A pool cleaner's storage cart needs something to hang its cable on: 18 m of 7.5 mm cable, wound in about 14 loops. The part stands out forward from the flat front of the cart's handle, which leans back 13.5°. Datum is the level line through the handle's two round sockets, 62 mm either side of the middle. Halfway between them the flat ends 10 mm below that line. The sockets are 9.6 mm across at the bottom and 11 mm deep, and each has a 4.4 mm hole through its floor that a screwdriver reaches from behind.

Allow 15 N of wet cable anywhere along it, even at the tip. The loops must not slide off when the cart is tilted and rolled. It stands outdoors and gets dripped on. We need 100,000 a year.

Fourteen loops side by side take 14 × 7.5 = 105 mm, so I make the hook 190 long with 166 clear behind a lip that rises 14. Square to the leaning handle, it also climbs 13.5° toward its tip, and the coil settles inward.

PP is cheap and doesn't mind water, but sunlight turns the plain grade brittle, so it must be a UV-stabilised one. Injection moulding gives a frame of channel section, 208 wide and 28 deep with 2.6 walls, open below so that it holds no water. The large window leaves rails about 24 wide and saves material.

Two 9.4 pegs enter the sockets and carry the weight. Each is cored for a 3.9 thread-forming screw from behind. With 15 N at the tip the moment is 2.85 N m; over the 10 mm from the flat's lower edge to the screws that is about 285 N, or some 140 N each. Four ribs behind each peg carry this into the frame. A side core forms the pegs, since they lie across the mould's draw.

CAD program (CadQuery, mm):

```python
"""Cable hook.

y runs out from the handle's flat front, z up along it. z = 0 is the hook's lower edge, 18 below the line through the sockets.
HOOK_FOOT and the heights in HOOK_PEGS count from a line 34 above the sockets.
"""

import math
import cadquery as cq

WALL = 2.6
DRAFT = 1.0
FINE_DRAFT = 0.6  # ribs and pegs
PILOT = 3.1
HOOK_FOOT, HOOK_HALF, HOOK_DEPTH = -52, 104, 28
HOOK_PEGS, HOOK_PEG_D = [(-62, -34), (62, -34)], 9.4


def lean(height, draft=DRAFT):
    return abs(height) * math.tan(math.radians(draft))


def outline(corners, z=0, inset=0):
    """A closed wire, symmetric about x = 0, through two right-hand corners (x, y, radius), moved inward by inset."""
    (x, y0, r0), (_, y1, r1) = corners
    x, y0, y1 = x - inset, y0 + inset, y1 - inset
    r0, r1 = max(r0 - inset, 0.3), max(r1 - inset, 0.3)
    return (
        cq.Workplane("XY", origin=(0, 0, z))
        .moveTo(x, y0 + r0)
        .lineTo(x, y1 - r1)
        .tangentArcPoint((x - r1, y1), relative=False)
        .lineTo(-x + r1, y1)
        .tangentArcPoint((-x, y1 - r1), relative=False)
        .lineTo(-x, y0 + r0)
        .tangentArcPoint((-x + r0, y0), relative=False)
        .lineTo(x - r0, y0)
        .tangentArcPoint((x, y0 + r0), relative=False)
        .close()
        .val()
    )


def drafted(corners, z0, z1, draft=DRAFT, inset=0):
    """An outline at z0, drawn to z1 and narrowing on the way (widening, if the draft is negative)."""
    wires = [outline(corners, z0, inset), outline(corners, z1, inset + lean(z1 - z0, draft))]
    return cq.Workplane(obj=cq.Solid.makeLoft(wires, True))


outer, window = [(HOOK_HALF, 0, 3), (HOOK_HALF, 190, 22)], [(80, 16, 12), (80, 164, 12)]
lip = [(97, 166, 5.5), (97, 188, 16)]


def body(inset):
    return (
        drafted(outer, -1 if inset else 0, HOOK_DEPTH - inset, inset=inset)
        .cut(drafted(window, -2, HOOK_DEPTH + 1, -DRAFT, -inset))
        .union(drafted(lip, 24, 42 - inset, 9, inset))
    )


# A frame of channel section, with a lip at its tip
hook = body(0).cut(body(WALL))

# Ribs behind the pegs
rib_start, rib_end, rib_height = 1.5, 14.6, HOOK_DEPTH - 2
ribs = (
    cq.Workplane(cq.Plane(origin=(0, (rib_start + rib_end) / 2, HOOK_DEPTH - 1), xDir=(1, 0, 0), normal=(0, 0, -1)))
    .pushPoints([(x + u, 0) for x, _ in HOOK_PEGS for u in (-10, -3.4, 3.4, 10)])
    .rect(1.6 + 2 * lean(rib_height, FINE_DRAFT), rib_end - rib_start)
    .extrude(rib_height, taper=FINE_DRAFT)
)
hook = hook.union(ribs)

# Pegs
pegs = (
    cq.Workplane("XZ", origin=(0, 1.5, 0))
    .pushPoints([(x, y - HOOK_FOOT) for x, y in HOOK_PEGS])
    .circle(HOOK_PEG_D / 2 + lean(12.5, FINE_DRAFT))
    .extrude(12.5, taper=FINE_DRAFT)
)
hook = hook.union(pegs)

# A thread-forming screw's hole, with its lead-in
pilot = (
    cq.Workplane("XY")
    .polyline([
        (0, -12),
        (PILOT / 2 + 0.5, -12),
        (PILOT / 2 + 0.5, -11),
        (PILOT / 2, -10.4),
        (PILOT / 2 - lean(11.6, 0.55), 0.6),
        (0, 0.6),
    ])
    .close()
    .revolve(360, (0, 0, 0), (0, 1, 0))
)
for x, y in HOOK_PEGS:
    hook = hook.cut(pilot.translate((x, 0, y - HOOK_FOOT)))

result = hook
```
